A closed PVC tube, 7 mm outside with a 0.8 mm wall, must be opened on the move and led over a saw blade's carbide tips, which are up to 4.4 mm wide. The datum is the blade's foremost tip in the blade's middle plane, x along the tangent, y towards the blade's centre. The tube's axis lies in that plane, rises 30 degrees from x towards the blade, and passes through the point (2, −1). A holder centres the tube up to 48.5 mm before that point. Its flat seat for this part lies 3 mm below the blade's middle plane and has two M3 threads, 27.5 and 21.5 mm before the point and 8.6 and 8.0 mm to the blade's side of the axis. The tube comes at 0.45 m/s, pushed with no more than about 27 N. At the end of the blade's turn the covered rim comes round and passes close behind this part. Sixty a year.

With so little push, the edge must stay sharp, so I mill it from O1 tool steel, harden it and grind the edges.

It is a plough 6 mm thick, which leaves 0.8 mm each side of a 4.4 mm tip. Its point lies on the tube's axis, 48 mm before the end, 0.5 mm behind the holder's guidance. From there the cutting edge leans back 30 degrees, so it slits the wall from inside. Each side is ground at 16 degrees and reaches full thickness after 3/tan 16° = 10.5 mm.

The heel rides in the tube 2.2 mm beyond the axis. Bevels of 45 degrees narrow its foot to 3 mm, so its corners lie √(2.2² + 1.5²) = 2.66 mm from the axis, inside the bore's radius of 2.7 mm.

The rear edge runs 1 mm off the tips. A hollow of 8 mm diameter, ground 1 mm deep into it, lets the covered rim pass.

CAD program (build123d, mm):

```python
"""Slitter."""

import math
from functools import cache
from build123d import *

CLEAR = {3: 3.4, 4: 4.5, 5: 5.5, 6: 6.6, 8: 9, 10: 11, 12: 13.5}


def polar(r, degrees, x=0, y=0):
    return x + r * math.cos(math.radians(degrees)), y + r * math.sin(math.radians(degrees))


FEED_AT = (2, -1)
FEED_ANGLE = 30


def feed(u, v):
    """A point so far along and across the feed line."""
    return polar(v, FEED_ANGLE + 90, *polar(u, FEED_ANGLE, *FEED_AT))


SLITTER_T, SLITTER_BEVEL, SLITTER_BACK, SLITTER_HOLES = 6, 16, -2.2, [(-27.5, 8.6), (-21.5, 8)]  # carbide tips are 2.4 to 4.4 wide
WAYS = {"+z": ((1, 0, 0), (0, 0, 1)), "-z": ((1, 0, 0), (0, 0, -1)), "+x": ((0, 1, 0), (1, 0, 0)), "-x": ((0, -1, 0), (-1, 0, 0)), "+y": ((-1, 0, 0), (0, 1, 0)), "-y": ((1, 0, 0), (0, -1, 0))}
CUT, HANGING, STANDING = Mode.SUBTRACT, (Align.CENTER, Align.CENTER, Align.MAX), (Align.CENTER, Align.CENTER, Align.MIN)


def at(way, level, point=(0, 0)):
    """A place on the face that looks that way at that level; point gives the other two coordinates, in the order x, y, z."""
    origin = list(point)
    origin.insert("xyz".index(way[1]), level)
    return Location(Plane(origin, *WAYS[way]))


def on(way, level, points=((0, 0),)):
    return [at(way, level, point) for point in points]


def boss(d, start, end, points=((0, 0),), axis="z", mode=Mode.ADD):
    with Locations(*on("+" + axis, min(start, end), points)):
        Cylinder(d / 2, abs(end - start), align=STANDING, mode=mode)


def holes(places, d, depth):
    with Locations(*places):
        Cylinder(d / 2, depth, align=HANGING, mode=CUT)


def outline(points, plane=Plane.XY):
    """A face through corners (x, y) or (x, y, radius)."""
    with BuildSketch(plane, mode=Mode.PRIVATE) as sketch:
        Polygon(*[p[:2] for p in points], align=None)
        for x, y, r in (p for p in points if len(p) == 3):
            fillet(sketch.vertices().sort_by_distance((x, y, 0))[0], r)
    face = sketch.sketch.face()
    return face if face.normal_at().dot(plane.z_dir) > 0 else -face


SHOE_HALF = 15
SLITTER_EDGE, SLITTER_HEEL = [feed(-39.3, SHOE_HALF), feed(-48, 0)], [feed(-40, SLITTER_BACK), feed(SLITTER_BACK * math.tan(math.radians(FEED_ANGLE)), SLITTER_BACK)]
SLITTER_BEVELS = [(*edge, side * z, side * angle) for edge, z, angle in ((SLITTER_EDGE, 0, SLITTER_BEVEL), (SLITTER_HEEL, SLITTER_T / 4, 45)) for side in (1, -1)]
HOLLOW_D, HOLLOW_Y = 8, 2  # the wrapped rim passes through this hollow


def bevel(start, end, z, angle):
    """Grinds the edge from start to end; the steel lies to its left and rises from z at that angle, or falls."""
    along = (Vector(*end) - Vector(*start)).normalized()
    plane = Plane(Vector(*start) - along * 15, Vector(-along.Y, along.X), along)
    rise, slope = math.copysign(4, angle), math.tan(math.radians(angle))
    extrude(outline([(0, z), (rise / slope, z + rise), (-1, z + rise), (-1, z)], plane), math.dist(start, end) + 30, mode=CUT)


@cache
def slitter_blank():
    """The slitter before it is hollowed and ground."""
    with BuildPart() as blade:
        extrude(outline([*SLITTER_EDGE, *SLITTER_HEEL, FEED_AT, feed(-SHOE_HALF / math.tan(math.radians(FEED_ANGLE)), SHOE_HALF)]), SLITTER_T / 2, both=True)
        holes(on("+z", SLITTER_T / 2, [feed(*p) for p in SLITTER_HOLES]), CLEAR[3], SLITTER_T)
    return blade.part


@cache
def make_slitter():
    """A plough, drawn about the blade's foremost point and middle plane. Its point enters the tube, its raked edge slits the wall,
    its wedge spreads the slit to 6, and its heel stays in the tube until both lips lie over the teeth."""
    with BuildPart() as blade:
        add(slitter_blank())
        boss(HOLLOW_D, -50, 10, [(HOLLOW_Y, 0)], "x", CUT)
        for face in SLITTER_BEVELS:
            bevel(*face)
    return blade.part


result = make_slitter()
```
